At each end of a toy's row of four AAA cells, a contact passes up to 1.9 A from one cell to a lead, 1 mm across its insulation, above the cell bay. Taking the cell's axis as datum, with y up: the bay's end wall has ribs 9.55 mm apart whose lips leave a slot 0.5 mm deep, and its roof lies from y = 5.5 to 6.9, with an opening 3.6 × 0.6 mm against the wall. At the plus end two ribs, 1.15 mm wide and 2.8 mm either side of the axis, come down from the roof to y = -1.3 and must stand out past the contact. The cell is pushed in from below and its pip must not catch; behind the contact the wall has a window 3 mm wide, which begins at y = -5.2 and is open at the top. At the minus end a 5.5 mm coil spring is soldered on. The same contact has to serve both ends, 200,000 a year.

Sheet steel 0.3 mm thick slides into the 0.5 mm slot. It is stamped flat, and nickel-plated so that it takes solder and resists corrosion. Its two bends are made once it is in place.

The plate is 9.45 mm wide and stops just under the roof. A tag 3.2 mm wide passes through the roof and is bent over it by 60°, which holds the plate without a screw. A 1 mm hole in the tag takes the lead's bared end. Beside the hole the current is 1.9 A / 0.66 mm², about 3 A/mm².

Two slots 1.35 mm wide, open at the top, let the ribs through. At the minus end they do no harm, so one blank serves both places. The strip between them is 4.2 mm wide and carries the contact area.

A tongue at the foot is bent back 30° into the window. The pip rides up it as on a ramp and doesn't catch the plate's edge.

The model, in build123d:

```python
"""Terminal plate."""

import math
from build123d import *

SLIGHT = 0.7
CELL_PITCH = 10.85
BAY_TOP = 18.8
BAY_WALL = 1.4
CELL_Z = 13.3
CONTACT_T = 0.3
CONTACT_RIB = 1.3
TAG_W = 3.2
TAG_H = 4.6
TAG_BEND = 60
TONGUE_W, TONGUE_L, TONGUE_BEND = 2.6, 2.1, 30      # the ramp under each contact, bent back into a window of the bay's wall
GUARD_GAP = 4.4
GUARD_W = 1.15
GUARD_FOOT = -1.3


def slope(degrees):
    return math.tan(math.radians(degrees))


def in_row(count, pitch):
    return [(k - (count - 1) / 2) * pitch for k in range(count)]


def outline(corners, plane=Plane.XY, radius=0):
    """A closed wire on a plane. radius: one for all corners, or one for each."""
    points = [plane.from_local_coords(c) for c in corners]
    radii = radius if isinstance(radius, (list, tuple)) else [radius] * len(points)
    bends = []
    for before, p, after, r in zip(points[-1:] + points[:-1], points, points[1:] + points[:1], radii):
        a, b = (before - p).normalized(), (after - p).normalized()
        half = math.radians(a.get_angle(b)) / 2
        bends.append((p + a * (r / math.tan(half)), p + (a + b).normalized() * (r / math.sin(half) - r), p + b * (r / math.tan(half))) if r else (p,))
    edges = []
    for bend, following in zip(bends, bends[1:] + bends[:1]):
        if len(bend) > 1:
            edges.append(Edge.make_three_point_arc(*bend))
        edges.append(Edge.make_line(bend[-1], following[0]))
    return Wire(edges)


def post(at, start, end, d, draft=SLIGHT, plane=Plane.XY):
    """A round post or core pin, d across at its end and wider toward its start by the draft."""
    foot = Plane(plane.from_local_coords((*at, start)), plane.x_dir, plane.z_dir * math.copysign(1, end - start))
    length = abs(end - start)
    return Solid.make_cone(d / 2 + length * slope(draft), d / 2, length, foot) if draft else Solid.make_cylinder(d / 2, length, foot)


def box(x0, x1, y0, y1, z0, z1):
    return Solid.make_box(x1 - x0, y1 - y0, z1 - z0, Plane((x0, y0, z0)))


BAY_ROOF = BAY_TOP + BAY_WALL
CONTACT_LOW, CONTACT_HIGH = -3.1, BAY_TOP - CELL_Z - 0.05


def contact_outline(cells):
    """A flat contact, as (x, y, corner radius); the origin lies level with the cells' axes. Each cell has a tongue below it, and a slot for a guard rib on each side."""
    half, low, high, tip = (cells * CELL_PITCH - CONTACT_RIB) / 2 - 0.05, CONTACT_LOW, CONTACT_HIGH, CONTACT_LOW - TONGUE_L
    tongues = in_row(cells, CELL_PITCH)
    slots = sorted((x + dx for x in tongues for dx in in_row(2, GUARD_GAP + GUARD_W) if x + dx > 0), reverse=True)
    a, b, floor = TONGUE_W / 2, GUARD_W / 2 + 0.1, GUARD_FOOT - 0.1
    below = [corner for x in tongues for corner in ((x - a, low, 0.15), (x - a, tip, 0.4), (x + a, tip, 0.4), (x + a, low, 0.15)) if corner[0] > 0]
    above = [corner for x in slots for corner in ((x + b, high, 0.3), (x + b, floor, 0.15), (x - b, floor, 0.15), (x - b, high, 0.3))]
    right = [*below, (half, low, 0.6), (half, high, 0.6), *above, (TAG_W / 2, high, 0.15), (TAG_W / 2, high + TAG_H, 1)]
    return right + [(-x, y, r) for x, y, r in reversed(right)]


TAG_HOLE = (0, BAY_TOP - CELL_Z + TAG_H - 1.7, 1)     # x, y, diameter
TAG_ROOT = BAY_ROOF - CELL_Z - CONTACT_T              # where the bend begins; its inner radius is one thickness
TAG_AXIS = Axis((0, TAG_ROOT, 2 * CONTACT_T), (1, 0, 0))
TAG_ALLOWANCE = math.radians(TAG_BEND) * 1.5 * CONTACT_T
TAG_SET = Pos(TAG_AXIS.position) * Rot(TAG_BEND, 0, 0) * Pos(-TAG_AXIS.position) * Pos(0, -TAG_ALLOWANCE)
TONGUE_ROOT = CONTACT_LOW - 0.2
TONGUE_AXIS = Axis((0, TONGUE_ROOT, -CONTACT_T), (1, 0, 0))
TONGUE_ALLOWANCE = math.radians(TONGUE_BEND) * 1.5 * CONTACT_T
TONGUE_SET = Pos(TONGUE_AXIS.position) * Rot(TONGUE_BEND, 0, 0) * Pos(-TONGUE_AXIS.position) * Pos(0, TONGUE_ALLOWANCE)


def contact_blank(cells, holes=()):
    corners = contact_outline(cells)
    with BuildPart() as blank:
        extrude(Face(outline([c[:2] for c in corners], radius=[c[2] for c in corners])), CONTACT_T, dir=(0, 0, 1))
        for x, y, d in holes:
            add(post((x, y), 0, CONTACT_T, d, 0), mode=Mode.SUBTRACT)
    return blank.part


blank = contact_blank(1, [TAG_HOLE])

with BuildPart() as plate:
    add(blank.split(Plane.XZ.offset(-TAG_ROOT)).split(Plane.XZ.offset(-TONGUE_ROOT), Keep.BOTTOM))
    ends = plate.faces().filter_by(Axis.Y).group_by(Axis.Y)
    revolve(ends[-1], TAG_AXIS, TAG_BEND)
    add(blank.split(Plane.XZ.offset(-TAG_ROOT - TAG_ALLOWANCE), Keep.BOTTOM).moved(TAG_SET))
    revolve(ends[0], TONGUE_AXIS, TONGUE_BEND)
    add([tongue.moved(TONGUE_SET) for tongue in (blank & box(-20, 20, -10, TONGUE_ROOT - TONGUE_ALLOWANCE, -1, 1)).solids()])

result = plate.part
```
